We need the lower member of a floor rail for a travelling washing machine. It comes in 6,000 mm lengths, two welded end to end on each side, 100 lengths a year. The outer ends are welded to posts that stand on the floor.

Heights are from the floor. It rests on steel blocks whose tops are at 50.8 mm. The blocks are 100 mm wide across the rail and 102 mm long, at 500 mm pitch, the first centred 250 mm from the end. On top it carries a solid running bar 25.4 mm wide, whose underside is at 88.9 mm. It may not be wider than the blocks.

A wheel puts 6 kN on the bar anywhere, with up to 7 kN sideways if the machine skews. A switch plate fixes to one vertical side with two M6 screws, 500 and 700 mm from one end; either side must serve. The floor is always wet.

The side load acts above the base and twists it, so I want a closed section: box tube 88.9 × 38.1 × 3.2 mm in S235, sawn to 6,000 mm. Its height fills the space between blocks and bar, and its width still sits on the blocks.

Between blocks 398 mm is free. As a simple beam, 6 kN gives 0.60 kN·m, or 62 MPa at 9.6 cm³. The side load adds about 44 MPa. The joint between two lengths lies in the middle of such a gap, so its weld must carry all of this. The running bar, which I ignore here, helps elsewhere, but at the joint it ends too and isn't welded across.

The bar stands on the middle of a 3.2 mm wall, about 29 mm from each side wall. Local bending there is higher than in the beam, and it is the place to test.

Both sides get 9 mm holes for M6 rivet nuts at 500 and 700 mm, because the far side of a closed tube can't be reached with a nut. Drilled alike, one length fits all four places.

Holes that get no rivet nut let in water. Without a drain it would stand up to 11 mm deep below them and rust the wall from inside, so a 10 mm hole goes through the middle of the underside 320 mm from each end, just clear of a block.

CAD program (build123d, mm):

```python
"""Rail base. y runs along it from one end; z = 0 is the middle of the tube, 69.85 mm above the floor."""

from functools import cache
from build123d import *

SIDES = (-1, 1)
RIVET_NUTS = {6: (9, 11.2, 6.5), 10: (13, 18, 11)}  # hole, length as set, thread
RAIL_LENGTH = 6000
RAIL_BASE = (38.1, 88.9, 3.2)
TRIP_BOLTS = 200
TRIP_FROM_END = 600
DRAIN_HOLE, DRAIN_FROM_END = 10, 320  # just clear of a block
LOW = (Align.CENTER, Align.CENTER, Align.MIN)


def boss(d, length, along, *points, mode=Mode.ADD):
    with Locations(*[Plane(p, z_dir=along) for p in points]):
        Cylinder(d / 2, length, align=LOW, mode=mode)


def drill(d, depth, along, *points):
    boss(d, depth, along, *points, mode=Mode.SUBTRACT)


def box_tube(section, plane, start, end):
    w, h, wall = section
    with BuildSketch(plane.offset(start)) as ring:
        RectangleRounded(w, h, 2 * wall)
        RectangleRounded(w - 2 * wall, h - 2 * wall, wall, mode=Mode.SUBTRACT)
    extrude(ring.sketch, amount=end - start)


@cache
def make_rail_base():
    with BuildPart() as tube:
        box_tube(RAIL_BASE, Plane.ZX, 0, RAIL_LENGTH)
        for side in SIDES:
            drill(RIVET_NUTS[6][0], RAIL_BASE[2], (-side, 0, 0), *[(side * RAIL_BASE[1] / 2, TRIP_FROM_END + end * TRIP_BOLTS / 2, 0) for end in SIDES])
        drill(DRAIN_HOLE, RAIL_BASE[2], (0, 0, 1), *[(0, y, -RAIL_BASE[0] / 2) for y in (DRAIN_FROM_END, RAIL_LENGTH - DRAIN_FROM_END)])
    return tube.part


result = make_rail_base()
```
